Where each arm of a firefighting drone leaves the body, the shells have an open notch that must be closed against rain and spray, between -10 and +50 °C. Take x outward along the arm's axis from the notch's floor: the notch is 66 mm wide there and reaches from about 37 mm below the axis to 45 mm above, its sides stand open to the body's inside out to about x = 30, the arm is a 44.45 mm tube with an M3 thread in its underside at x = 36, and a locking collar slides back as far as x = 41. The cover carries no load beyond knocks, must come off along the tube when an arm is serviced, and is needed 360 times a year.

This is a light cover with a shape that changes from a rounded rectangle to a circle, and 360 a year justify a mould. PC-ABS takes knocks and the temperature range.

The rim is 63 mm wide, which leaves 1.5 mm a side in the notch for shell tolerances. Further out the gap beside the cover grows to about 4 mm at x = 30. Left open, it would let rain and spray pass, so once the shells are on, the joint between cover and shells is covered all round with stretchy polyurethane tape 25 mm wide. Across the widest gap that leaves about 10 mm to stick on either side. Its acrylic adhesive holds from -10 to +50 °C, and it has none of the plasticiser of soft PVC tape, which can craze PC-ABS. The tape is peeled off before a cover or shell comes off and renewed afterwards, and the drone doesn't fly in the wet without it. From the rim the cover narrows to a sleeve 49 mm across that ends at x = 40, just short of the collar. The sleeve's bore is 44.75 mm, so it slides along the 44.45 mm tube.

The piece is hollow from behind and every section shrinks outward, so the mould opens along the arm without slides. Walls are about 2 mm throughout, to cool evenly. The one 3.4 mm screw hole crosses that direction and is drilled afterwards. It sits underneath, where rain doesn't collect.

The model, in build123d:

```python
"""Arm cowl. Closes the shells' notch round an arm, with tape over the joint; hollow from behind."""

from collections import namedtuple
from build123d import *

UP = (0, 0, 1)
DOWN = (0, 0, -1)
BACK = (0, 1, 0)
PITCH = {3: 0.5, 4: 0.7, 5: 0.8, 6: 1.0, 8: 1.25, 10: 1.0}  # ISO coarse; M10 fine
CLEAR = {3: 3.4, 4: 4.5, 5: 5.5, 6: 6.6, 8: 8.5}
BOND = 0.3  # the sleeve's sliding play on the tube's diameter, more than drawn tube strays; it isn't glued
Holes = namedtuple("Holes", "points way d depth kind sink", defaults=("plain", 0))
COWL_RIM = [(2, 63, -36, 44, 4), (10, 62.6, -34.4, 41.9, 5)]  # from the notch's floor and the arm's axis: x, width, bottom, top, corner
COWL = [(9, 60.8, -33.6, 41, 4.2), (16, 60.4, -32.3, 39.2, 6), (27, 59.4, -29, 32, 12), (32, 56, -26, 27, 22)]
COWL_RIM_ROOM = [(-1, 59.2, -34.3, 42.6, 2), (8.4, 58.6, -32.5, 40.1, 3)]
COWL_ROOM = [(7, 57, -32, 39.6, 2.4), (15.5, 56.4, -30.3, 37.2, 4), (25.6, 55.4, -27.5, 30.5, 10), (30, 52, -24.5, 25.5, 20)]
COWL_SLEEVE, COWL_END, COWL_SCREW_X = 49, 40, 36
SLEEVE_HOLE = Holes([(COWL_SCREW_X, 0, -COWL_SLEEVE / 2 - 0.1)], UP, CLEAR[3], 3)  # one screw from below holds the cowl on its tube
ARM_D = 44.45


def drill(*rows):
    """Threads stand at their major diameter; a blind one has three pitches of tap drill under it."""
    for row in rows:
        with Locations(*[Plane(point, z_dir=-Vector(row.way)) for point in row.points]):
            top = (Align.CENTER, Align.CENTER, Align.MAX)
            Cylinder(row.d / 2, row.depth, align=top, mode=Mode.SUBTRACT)
            if row.kind == "blind":
                Cylinder((row.d - PITCH[row.d]) / 2, row.depth + 3 * PITCH[row.d], align=top, mode=Mode.SUBTRACT)
            if row.sink:
                Cone(row.d / 2, row.sink / 2, (row.sink - row.d) / 2, align=top, mode=Mode.SUBTRACT)


def turn(outline, axis=Axis.Z, mode=Mode.ADD):
    """Revolves an outline of (diameter, place), closed along the axis."""
    points = list(dict.fromkeys([(0, outline[0][1]), *((d / 2, a) for d, a in outline), (0, outline[-1][1])]))
    with BuildSketch(Plane.XZ if axis == Axis.Z else Plane(origin=(0, 0, 0), x_dir=BACK, z_dir=DOWN)) as half:
        Polygon(*points, align=None)
    revolve(half.sketch, axis, mode=mode)


def cowl_loft(rows):
    with BuildPart() as part:
        for x, width, bottom, top, corner in rows:
            with BuildSketch(Plane.YZ.offset(x)):
                with Locations((0, (bottom + top) / 2)):
                    RectangleRounded(width, top - bottom, corner)
        loft()
    return part.part


def arm_cowl_outside():
    with BuildPart() as part:
        add(cowl_loft(COWL_RIM))
        add(cowl_loft(COWL))
        turn([(COWL_SLEEVE + 0.3, 30), (COWL_SLEEVE, COWL_END)], Axis.X)
    return part.part


def arm_cowl_room():
    with BuildPart() as part:
        add(cowl_loft(COWL_RIM_ROOM))
        add(cowl_loft(COWL_ROOM))
        turn([(ARM_D + BOND + 0.25, 28), (ARM_D + BOND, COWL_END + 1)], Axis.X)
    return part.part


with BuildPart() as part:
    add(arm_cowl_outside())
    add(arm_cowl_room(), mode=Mode.SUBTRACT)
    drill(SLEEVE_HOLE)

result = part.part
```
